- Lies between a robot arm's foot and the head of its column.
- Datum: the arm's turning axis.
- Below: a machined seat, 204 x 200 mm, sunk 3 mm under the top of the sheet covers beside it. The covers' edges are at y = ±96.
- Above: the foot, 180 mm square, which should stand at least 5 mm clear of the covers' tops so that spilled water does not stand against its joint.
- Four M12 screws on a 146 mm square and two 8 mm dowels at x = ±55 pass through. The wiring needs a 70 mm opening in the middle.
- Peak moment 1,147 N m. Any wedge shape tilts an arm 1.85 m long.
- 300 a year.

Without this plate the foot would stand in a 3 mm well. At 11.6 mm thick it lifts the foot 8.6 mm above the covers.

Parallel faces matter most. An error of 0.02 mm across the 180 mm foot would move the arm's end by 0.2 mm. I therefore cut the plate by laser from 12 mm S235 and grind both faces. Ordinary 12 mm plate can come up to 0.5 mm thin, so only sheets that measure at least 12 mm will do; they leave 0.2 mm to grind off each face.

It is 190 mm square, so the foot is supported right to its edge, with 1 mm left to each cover.

The dowels locate column and foot directly, so their holes here are an easy 8.2 mm. The M12 holes are 13.5 mm, and the centre is open to 70 mm. Powder coat goes on with the ground seats masked.

The rim stands 8.6 mm above the covers, where hands reach it, and the wiring passes through the middle hole. Sharp edges would cut either, so both get a 0.3 mm chamfer, top and bottom, after grinding and before the coat. The laser also takes 1 mm off the four upright corners. The screw and dowel holes lie under the foot, and are only deburred.

CAD program (OpenSCAD, mm):

```openscad
// Riser plate.

$fn = 96;

EDGE_BREAK = 0.3;  // on the cut edges of sheet and plate that a hand meets
RISER = 190;
RISER_CORNER = 1;  // cut off the upright corners
RISER_HIGH = 11.6;
FOOT_BOLTS = 146;
FOOT_DOWELS = 110;
FOOT_BORE = 70;
CLEAR_M12 = 13.5;
DOWEL_HOLE = 8.2;
eps = 0.01;

module outline() {
    hull() {
        square([RISER, RISER - 2 * RISER_CORNER], center = true);
        square([RISER - 2 * RISER_CORNER, RISER], center = true);
    }
}

module plate() {
    hull() {
        linear_extrude(RISER_HIGH)
            offset(delta = -EDGE_BREAK)
                outline();
        translate([0, 0, EDGE_BREAK])
            linear_extrude(RISER_HIGH - 2 * EDGE_BREAK)
                outline();
    }
}

module bore(d) {
    translate([0, 0, -eps])
        cylinder(d = d, h = RISER_HIGH + 2 * eps);
}

// A through bore with both its rims chamfered
module broken_bore(d) {
    r = d / 2;
    wide = r + EDGE_BREAK + eps;
    rotate_extrude($fn = 192)
        polygon([
            [0, -eps],
            [wide, -eps],
            [r, EDGE_BREAK],
            [r, RISER_HIGH - EDGE_BREAK],
            [wide, RISER_HIGH + eps],
            [0, RISER_HIGH + eps]
        ]);
}

difference() {
    plate();

    broken_bore(FOOT_BORE);  // the hole that the wiring passes

    for (a = [-1, 1], b = [-1, 1])
        translate([a * FOOT_BOLTS / 2, b * FOOT_BOLTS / 2, 0])
            bore(CLEAR_M12);

    for (a = [0, 180])
        rotate([0, 0, a])
            translate([FOOT_DOWELS / 2, 0, 0])
                bore(DOWEL_HOLE);
}
```
